A removable hand crank drives a tubular dough roller through this hub. Take the shoulder of the tube's seat as datum; the seat is 22 mm in diameter and 9 mm deep. The hub turns in a 15 mm bush between 8.2 and 11.4 mm, and passes a 16 mm hole in a cover whose outer face is at 25.9 mm. It should not stand out of the cover.

The crank is an 8 mm rod whose tip reaches in to 5.4 mm. A cross pin, 2.5 mm thick and 12 mm long, is centred at 20.65 mm and must stop the rod there. The torque is 3.5 N m, and the hand also pushes sideways with 37 N, 114 mm outside the hub. Flour must not pass through into the roller. 100,000 a year.

The socket must be blind to keep flour out, yet simple to press. Sintered stainless steel gives both along one axis, with plug and neck sized afterwards.

The plug, 22.025 x 8 mm, is a 0.025 mm press fit in the tube. The neck is 14.85 mm, for 0.15 mm of play in the bush, and ends at 25.4 mm, just inside the cover's face.

The socket is 8.2 mm wide and 21 mm deep, which leaves a 4.4 mm floor. A cross slot, 3 mm wide and 6 mm deep, takes the pin. The pin bottoms in it while the rod's tip is still 1 mm off the floor, so the stop is definite. The pin drives at about 5 mm radius, with 3500 / 10 = 350 N a side, against walls 3.3 mm thick.

At the bush the hand's side push bends the neck with 37 x 130 = 4.8 N m, about 17 MPa.

CAD program (CadQuery, mm):

```python
"""Socket hub. The socket is blind, so that no flour gets into the roller."""

import cadquery as cq

ROLLER_L = 149.2
SEAT_D = 22
SEAT_L = 9
HUB_X = ROLLER_L / 2 - SEAT_L
PLUG_D = SEAT_D + 0.025
PLUG_L = 8
NECK_D = 14.85
SOCKET_X, SOCKET_D, SOCKET_SLOT, SLOT_DEPTH = 91, 8.2, 3, 6
CRANK_TIP = 20


def turned(points):
    """A body of revolution about Z, from (radius, height) corners."""
    return cq.Workplane("XZ").polyline(points).close().revolve(360, (0, 0, 0), (0, 1, 0))


def plug(diameter):
    """The part of a hub that is pressed into a roller, with its lead-in."""
    r = diameter / 2
    return turned([(0, 0), (r - 0.5, 0), (r - 0.2, 0.3), (r, 0.3), (r, PLUG_L), (0, PLUG_L)])


plug_d = PLUG_D
neck_d = NECK_D
end = SOCKET_X
slot = SOCKET_SLOT
depth = SLOT_DEPTH
bore = SOCKET_D
bore_depth = CRANK_TIP + 1

hub = (
    plug(plug_d)
    .union(cq.Workplane("XY").circle(neck_d / 2).extrude(end - HUB_X))
    .faces(">Z")
    .workplane(origin=(0, 0, end - HUB_X))
    .hole(bore, bore_depth)
    .cut(
        cq.Workplane("XY", origin=(0, 0, end - HUB_X))
        .box(slot, PLUG_D, 2 * depth)
    )
)

result = hub
```
